Design a replaceable blade for a trenching rotor that turns at 475 rpm in stony orchard soil. It bolts flat to an 8 mm steel disc of 155 mm radius, through two 13 mm holes at 104 and 134 mm from the rotor's axis, with six blades to a disc; its edge must cut at a radius between 270 and 295 mm and reach at least 80 mm to the left of its seat, to clear soil between and beside the discs. A root can put the rotor's full 370 N m on a single blade, and the machines leave the works with 2,700 of these a year, before spares.

370 N m at 280 mm is 1,320 N. At the far corner of a tip that stands about 90 mm to the side, it twists the blade's foot with 119 N m. On a section 34 × 6 mm that is 3.4T/bt² = 330 MPa in shear, over twice what mild steel bears. So the blade is 42CrMo4, hardened after forming, which also slows wear.

It is cut flat by laser and bent once, by 58 degrees over a 30 mm radius; a sharp bend would crack this steel. The bend line is swept back by 55 degrees, so the edge slices into the soil and sheds roots. Just before the bend the blade widens from 34 to 46 mm.

The outer edges are ground at 25 degrees to a 1 mm land, as a knife edge would chip on stones. The foot begins at a radius of 86 mm, and its two 13 mm holes take M12 bolts, so a blade is changed without touching the disc.

The part in CadQuery (millimetres):

```python
"""Left blade. z is the rotor's axis and points to the left; x runs out through the bolt holes."""

import math
import cadquery as cq


def polar(centre, radius, angle):
    return (centre[0] + radius * math.cos(math.radians(angle)), centre[1] + radius * math.sin(math.radians(angle)))


def heading(a, b):
    return math.degrees(math.atan2(b[1] - a[1], b[0] - a[0]))


def turn(axis, angle):
    return cq.Location((0, 0, 0), axis, angle)


CLEAR = {3: 3.4, 4: 4.5, 5: 5.5, 6: 6.6, 8: 9, 10: 11, 12: 13, 16: 17.5, 20: 22}
BLADE_BOLTS = (104, 134)
BLADE_THICK, BLADE_FOOT, BLADE_WIDE, BLADE_KNEE, BLADE_SWEEP, BLADE_BEND = 6, (86, 17), 46, (226, -30), 55, (58, 30)  # bend: angle, radius
BLADE_TIP, BEVEL_ANGLE, BEVEL_LAND = [(0, -23), (0, 23), (18, 23, 30), (90, -8, 4), (80, -42, 4), (30, -23, 60)], 25, 1

angle, radius = BLADE_BEND
reach = radius + BLADE_THICK
knee = cq.Location(BLADE_KNEE + (0,)) * turn((0, 0, 1), -BLADE_SWEEP)
# The underside of the bent tip; x runs out along it.
tip_plane = knee * cq.Location((0, 0, reach)) * turn((0, 1, 0), -angle) * cq.Location((0, 0, -reach))

# The flat part of a blade, up to its bend, about the rotor's centre.
heel, half = BLADE_FOOT
sweep_back = math.radians(BLADE_SWEEP)
outer, inner = (polar(BLADE_KNEE, side * BLADE_WIDE / 2, 90 - BLADE_SWEEP) for side in (1, -1))
outer_r, inner_r = ((v - p[1]) / (1 - math.cos(sweep_back)) for p, v in ((outer, half), (inner, -half)))
outer_x = outer[0] - outer_r * math.sin(sweep_back)
inner_x = inner[0] - inner_r * math.sin(sweep_back)
middle = 90 - BLADE_SWEEP / 2
crown = polar((outer_x, half - outer_r), outer_r, middle)

root = (
    cq.Workplane("XY")
    .moveTo(heel, -half)
    .lineTo(inner_x, -half)
    .tangentArcPoint(inner, relative=False)
    .lineTo(*outer)
    .threePointArc(crown, (outer_x, half))
    .lineTo(heel, half)
    .close()
    .extrude(BLADE_THICK)
    .edges("|Z")
    .edges("<X")
    .fillet(6)
)

bend = (
    cq.Workplane("YZ")
    .moveTo(0, BLADE_THICK / 2)
    .rect(BLADE_WIDE, BLADE_THICK)
    .revolve(angle, (1, reach), (0, reach))
)

tip = cq.Workplane("XY").polyline([p[:2] for p in BLADE_TIP]).close().extrude(BLADE_THICK)
for x, y, r in BLADE_TIP[2:]:
    tip = tip.edges(cq.selectors.NearestToPointSelector((x, y, BLADE_THICK / 2))).fillet(r)

blade = root.union(bend.val().moved(knee)).union(tip.val().moved(tip_plane))

# The ground edges, as a plane and two points in it with the steel to their left.
tip_end, tip_start = BLADE_TIP[3][:2], BLADE_TIP[2][:2]
bevel_lines = [
    (cq.Location((0, 0, 0)), polar(crown, 50, middle - 90), polar(crown, 50, middle + 90)),
    (tip_plane, polar(tip_end, 20, heading(tip_start, tip_end)), polar(tip_start, 40, heading(tip_end, tip_start))),
]
rise = BLADE_THICK - BEVEL_LAND
run = rise / math.tan(math.radians(BEVEL_ANGLE))
for plane, a, b in bevel_lines:
    bevel = (
        cq.Workplane("YZ")
        .polyline([(-run / 5, 1.2 * rise), (2 * run, -rise), (-run / 5, -rise)])
        .close()
        .extrude(math.dist(a, b))
    )
    blade = blade.cut(bevel.val().moved(plane * cq.Location(a + (0,)) * turn((0, 0, 1), heading(a, b))))

bolts = (
    cq.Workplane("XY")
    .pushPoints([(r, 0) for r in BLADE_BOLTS])
    .circle(CLEAR[12] / 2)
    .extrude(BLADE_THICK)
)

result = blade.cut(bolts)
```
